On a right-leg exoskeleton this part rides on a slide and joins an air muscle, a cylinder and two valves; five are needed a year. From the muscle's top shoulder, on its axis: an M10 stud rises 17 mm and takes a thin nut, 16 mm across flats; below the shoulder the muscle's fitting reaches 9.5 mm inward, and 26 mm down a 34 mm sleeve begins; the cylinder's eye (16 mm wide, 8 mm pin, tail up to 18 mm above the pin) is 36 mm behind, 7 mm up and 10 mm inward; two carriages, 20 × 28.9 mm with M3 holes on 15 × 10 mm, centre 23 mm above and 10 mm below, their faces 15 mm inward; stops 30 mm wide, 19 to 25 mm inward, wait 41 mm above and 49.5 mm below, for 3 mm of travel up and 24 mm down. One valve lies on top, 38 mm above, with M3 screws 20.8 mm behind and 10.2 mm inward, and 32.2 mm behind and 1.2 mm outward; one hangs upright with M3 screws 83 and 99 mm behind, 40 mm below, its inner face 15 mm inward. The cylinder pushes up with 393 N, the muscle pulls down with up to 1,500 N, and an 11 mm harness needs an anchorage.

Fork, nut pocket, slide seat and valve arm point in different directions, and only five are made a year, so I print it in PA12 powder and ream the pivot bore.

The stud passes a 7 mm floor. The nut's chamfered face may be only 14.6 mm across, so it bears on at least 81 mm², and 1,500 N gives up to 19 MPa. The pocket above is open at the top and outside, so that a socket reaches the nut.

The fork is 16.5 mm wide, which leaves 0.25 mm a side, and its roof is 20 mm above the pin to clear the longest tail. Its inner cheek is 5.75 mm thick; even if it took the whole 393 N, the bore would see 8.5 MPa.

A 30 mm wide tail reaches down to the lower carriage. The bracket's ends stand just past the carriages, so they strike the stops and the bearings don't. A windowed arm, as thick as the inner cheek, carries the rear valve on heat-set inserts, and its peg takes the harness's tie. The harness leaves past the peg's free end, and on a plain peg only the tie's grip would keep a pull from drawing it off. So the peg has a groove for the tie, 1 mm deep, with its middle 7 mm from that end. It is 5.2 mm wide, since the tie's head, 4.7 mm wide, lies on the peg too and would ride on the rims of a narrower one.

The model, in CadQuery:

```python
"""Right head bracket: x forward, y up, z outward. The muscle's top shoulder, on its axis, is at (10, 323, 0)."""

import math
import cadquery as cq

Y = cq.Vector(0, 1, 0)
Z = cq.Vector(0, 0, 1)
CLEAR = {2: 2.4, 2.5: 2.9, 3: 3.4, 4: 4.5, 5: 5.5}
INSERT_D = 4
INSERT_HOLE = 7.5
STUD_D = 10
LEAD_IN = 0.3
PRINT_PLAY = 0.25  # a side
PIVOT = (-26, 330)
ROD_Z = -10  # the cylinder's plane
BAR_X = 10
THIGH_FACE = -25
ANCHOR_ENDS = (20.5, 110)
PIVOT_PIN_D = 8
EYE_W = 16
EYE_TAIL_MOST = 18
MUSCLE_FREE = 100
FITTING_L = 56.5
MUSCLE_TOP = ANCHOR_ENDS[1] + 2 * FITTING_L + MUSCLE_FREE
CARRIAGE_UPS = (346, 313)
CARRIAGE_W, CARRIAGE_H, CARRIAGE_HOLES = 20, 10, (15, 10)
HEAD_TOP, TAIL_END = 361, 297.5  # these ends of the head bracket strike the stops
HEAD_FRONT, HEAD_REAR, HEAD_Z, HEAD_FLOOR = 25, -38, (-24, 16), 7
HEAD_OUTLINE = [(HEAD_FRONT, MUSCLE_TOP, 0), (HEAD_FRONT - 3, HEAD_TOP - 3, 3), (HEAD_REAR + 10, HEAD_TOP - 10, 10), (HEAD_REAR + 6, 332, 6), (*PIVOT, 9),
                (-15, MUSCLE_TOP - 3, -3)]
HEAD_BACK, HEAD_POCKET_Z, HEAD_POCKET_W, HEAD_SCREW_Z = THIGH_FACE + CARRIAGE_H, -9, 24, -11.5  # the screws' heads lie below the nut's socket
TAIL_W, TAIL_FACE = 30, -10.25  # a channel behind the muscle's fitting reaches down to the lower carriage
FORK_Z, FORK_FRONT, FORK_ROOF, SOCKET_D = (ROD_Z - EYE_W / 2 - PRINT_PLAY, ROD_Z + EYE_W / 2 + PRINT_PLAY), PIVOT[0] + 15, PIVOT[1] + EYE_TAIL_MOST + 2, 22.6
VALVE_T = 10
VALVE_HOLES = [(29, -8), (29, 8)]
TOP_VALVE_AT, TOP_VALVE_WAY = cq.Vector(4, HEAD_TOP + VALVE_T / 2, 16), cq.Vector(-1, 0, -1).normalized()
REAR_VALVE_AT = cq.Vector(-81, 254, ROD_Z)
REAR_VALVE_SCREWS = [REAR_VALVE_AT + cq.Vector(across, along, 0) for along, across in VALVE_HOLES]
PEG_AT = cq.Vector(-73, 352, FORK_Z[0])
PEG_D = 8
PEG_END = 0
PEG_CORE, PEG_GROOVE = 6, (-9.6, -4.4)  # the groove keeps the harness's tie on the peg, and takes the tie's head
ARM_PAD = [(at.x, at.y, 4.5) for at in REAR_VALVE_SCREWS]  # an arm reaches down behind the rear valve, which is screwed to its end
ARM_OUTLINE = [HEAD_OUTLINE[2], (PEG_AT.x, PEG_AT.y, 6), (-78, 325, 9), *ARM_PAD, (-58, 322, -10), (HEAD_REAR + 6, 338, 6)]
ARM_WINDOWS = [[(-61, 345, 6), (-47, 345, 6)], [(-78, 320, 3.5), (-80, 296, 5)]]


def tangents(circles):
    """The straight runs (from, to, heading) that join a row of circles; a run passes right of a positive one."""
    runs = []
    for (x0, y0, r0), (x1, y1, r1) in zip(circles, circles[1:]):
        way = math.atan2(y1 - y0, x1 - x0) - math.asin((r1 - r0) / math.hypot(x1 - x0, y1 - y0))
        s, c = math.sin(way), math.cos(way)
        runs.append(((x0 + r0 * s, y0 - r0 * c), (x1 + r1 * s, y1 - r1 * c), way))
    return runs


def wrap(before, after, r):
    """The angle through which a path turns round a circle between two runs."""
    return math.copysign(math.copysign(1, r) * (after[2] - before[2]) % math.tau, r)


def slab(circles, z0, z1):
    """Draws the runs and arcs round a closed row of circles, and extrudes them from z0 to z1."""
    runs = tangents([*circles, circles[0]])
    shape = cq.Workplane("XY", origin=(0, 0, z0)).moveTo(*runs[0][0])
    for before, after, (x, y, r) in zip(runs, runs[1:] + runs[:1], circles[1:] + circles[:1]):
        shape = shape.lineTo(*before[1])
        if r:
            mid = before[2] + wrap(before, after, r) / 2
            shape = shape.threePointArc((x + r * math.sin(mid), y - r * math.cos(mid)), after[0])
    return shape.close().extrude(z1 - z0)


def block(xs, ys, zs):
    return cq.Workplane("XY", origin=(xs[0], ys[0], zs[0])).box(xs[1] - xs[0], ys[1] - ys[0], zs[1] - zs[0], centered=False)


def about(middle, size):
    return middle - size / 2, middle + size / 2


def boss(at, way, d, length):
    return cq.Workplane(cq.Plane(origin=at, normal=way)).circle(d / 2).extrude(length)


def grid(middle, pitch):
    return [(middle[0] + sx * pitch[0] / 2, middle[1] + sy * pitch[1] / 2) for sy in (1, -1) for sx in (-1, 1)]


TOP_VALVE_ACROSS = cq.Vector(TOP_VALVE_WAY.z, 0, -TOP_VALVE_WAY.x)
TOP_VALVE_SCREWS = [TOP_VALVE_AT + TOP_VALVE_WAY * x + TOP_VALVE_ACROSS * y for x, y in VALVE_HOLES]
CARRIAGE_SCREWS = [at for up in CARRIAGE_UPS for at in grid((BAR_X, up), CARRIAGE_HOLES)]

pocket, floor = about(BAR_X, HEAD_POCKET_W), MUSCLE_TOP + HEAD_FLOOR
fork = [(PEG_AT.x, MUSCLE_TOP - 9, 0), (FORK_FRONT, MUSCLE_TOP - 9, 0), (FORK_FRONT - 2, FORK_ROOF - 2, 2), (PEG_AT.x, FORK_ROOF, 0)]

head = slab(HEAD_OUTLINE, *HEAD_Z).faces(">Z").edges().chamfer(0.8)
head = head.cut(slab(fork, *FORK_Z))
cheek = head.faces("|Z").filter(lambda face: ROD_Z < face.Center().z < 0)
head = (
    cheek.edges()
    .filter(lambda edge: edge.Center().x < FORK_FRONT - 1 and edge.Center().y < FORK_ROOF - 1)
    .chamfer(0.8)  # leads the eye in
)

head = head.union(slab(ARM_OUTLINE, HEAD_Z[0], FORK_Z[0]))
for window in ARM_WINDOWS:
    head = head.cut(slab(window, HEAD_Z[0], FORK_Z[0]))
head = head.union(slab(ARM_PAD, FORK_Z[0], ROD_Z - VALVE_T / 2))
for at in REAR_VALVE_SCREWS:
    head = head.cut(boss(at - Z * (VALVE_T / 2), Z * -1, INSERT_D, INSERT_HOLE))

head = head.union(boss(PEG_AT, Z, PEG_CORE, PEG_END - PEG_AT.z))
for low, high in ((PEG_AT.z, PEG_GROOVE[0]), (PEG_GROOVE[1], PEG_END)):  # the peg's full width, on both sides of its groove
    head = head.union(boss((PEG_AT.x, PEG_AT.y, low), Z, PEG_D, high - low))

head = (
    head.union(block(about(BAR_X, TAIL_W), (TAIL_END, MUSCLE_TOP), (HEAD_Z[0], TAIL_FACE)))
    .cut(block(about(BAR_X, CARRIAGE_W + 2 * PRINT_PLAY), (TAIL_END, HEAD_TOP), (HEAD_Z[0], HEAD_BACK)))  # the carriages' seat
    .cut(block(pocket, (floor, 370), (HEAD_POCKET_Z, 20)))
    .cut(block((BAR_X, 40), (floor, 370), (0, 20)))
    .cut(boss((BAR_X, floor, 0), Y, SOCKET_D, 40))  # room for the nut's socket
    .cut(cq.Workplane("XY").box(13, 30, 13).rotate((0, 0, 0), (0, 1, 0), 45).translate((HEAD_FRONT, MUSCLE_TOP, HEAD_Z[1])))
    .cut(boss((BAR_X, MUSCLE_TOP, 0), Y, STUD_D + 2 * PRINT_PLAY, HEAD_FLOOR))
)
countersink_r = (STUD_D + 1.6) / 2
head = head.cut(cq.Workplane(obj=cq.Solid.makeCone(countersink_r, 0, countersink_r, cq.Vector(BAR_X, MUSCLE_TOP, 0), Y)))

head = head.faces(">Z").workplane(origin=(*PIVOT, HEAD_Z[1])).cskHole(PIVOT_PIN_D, PIVOT_PIN_D + 2 * LEAD_IN, 90)
for at in CARRIAGE_SCREWS:
    head = head.cut(boss((*at, HEAD_BACK), Z, CLEAR[3], 6))
    head = head.cut(boss((*at, HEAD_SCREW_Z), Z, 6.2, HEAD_POCKET_Z - HEAD_SCREW_Z + 1))
for at in TOP_VALVE_SCREWS:
    head = head.cut(boss((at.x, HEAD_TOP, at.z), Y * -1, INSERT_D, INSERT_HOLE))

result = head
```
